We need a holder for a safety laser scanner on a driving robot, 400 a year. The scanner weighs 1.2 kg and hangs head down above a steel chassis plate. Datum: the plate's top, and the scanner's flat back.

- The back has two M5 threads, 64 mm apart and 102 mm up. The centre of mass is 95 mm up and 50 mm in front of the back.
- The beam turns about an upright axis 50 mm in front of the back, 10 to 58 mm up. It sweeps 270°; only the 90° sector centred on the back is blind.
- The plate has two M5 threads, 60 mm apart, 22 mm behind the back.
- The tip of an M8 screw may stand slightly proud of the plate 17.9 mm behind the back and 11.3 mm to the right, seen from behind with the scanner facing away.

Thresholds shake the scanner with up to 3 g. Indoor use.

The blind sector sets the width. At the scanner's back, 50 mm from the beam's axis, anything within 50 mm of the middle stays unseen. At 84 mm wide the bracket reaches 42 mm, or 40° of the 45° allowed, and still leaves metal round screws 64 mm apart.

One bend in 3 mm S235 makes the whole piece: a foot 34 mm deep and an upright 116 mm high, laser-cut and folded. All four screw holes are 5.5 mm, which gives M5 screws a little room for aligning the scanner.

An 11 mm hole in the foot clears the M8 tip, so the foot lies flat. With the screw holes beside it, it also makes the weakest line: 3 g on 1.2 kg is 35 N, at 95 mm that is 3.3 Nm, and on the remaining 65 mm it gives about 35 MPa. S235 yields at 235. Powder coating keeps off rust.

The model, in OpenSCAD:

```openscad
// Scanner bracket.

$fn = 96;

STEEL_T = 3;
CASTER_X = 304;
CASTER_Y = 203;
SCANNER_X = 384;
SCANNER_Y = 229;
SCANNER_R = 50;

WIDTH = 84;
HEIGHT = 116;
FOOT = 34;
BEND_R = 2 * STEEL_T;  // outside of the bend

CASTER_HOLE = [CASTER_X + 40, CASTER_Y - 30];
SCANNER_TURN = -45;

eps = 0.01;

// A point of the plate, seen from the bracket's own frame.
function in_bracket(p) =
    let (x = p[0] - SCANNER_X, y = p[1] - SCANNER_Y, a = -SCANNER_TURN)
    [x * cos(a) - y * sin(a), x * sin(a) + y * cos(a) + SCANNER_R];

SCREW_RELIEF = in_bracket(CASTER_HOLE);  // over the tip of a caster's screw

function arc(centre, r, from, to, steps = 24) =
    [for (i = [0:steps])
        let (a = from + (to - from) * i / steps)
        centre + r * [cos(a), sin(a)]];

// The side view of the bent sheet, in y and z.
module bent_section() {
    centre = [-BEND_R, BEND_R];
    polygon(concat(
        [[-FOOT, 0]],
        arc(centre, BEND_R, -90, 0),
        [[0, HEIGHT], [-STEEL_T, HEIGHT]],
        arc(centre, BEND_R - STEEL_T, 0, -90),
        [[-FOOT, STEEL_T]]
    ));
}

// A hole through the sheet, up from z = 0.
module hole(d) {
    translate([0, 0, -eps])
        cylinder(d = d, h = STEEL_T + 2 * eps);
}

difference() {
    rotate([90, 0, 90])
        linear_extrude(height = WIDTH, center = true)
            bent_section();

    // upright foot
    for (x = [-30, 30])
        translate([x, -22, 0])
            hole(5.5);

    // scanner holes
    for (x = [-32, 32])
        translate([x, -STEEL_T, 102])
            rotate([-90, 0, 0])
                hole(5.5);

    // screw relief
    translate(SCREW_RELIEF)
        hole(11);
}
```
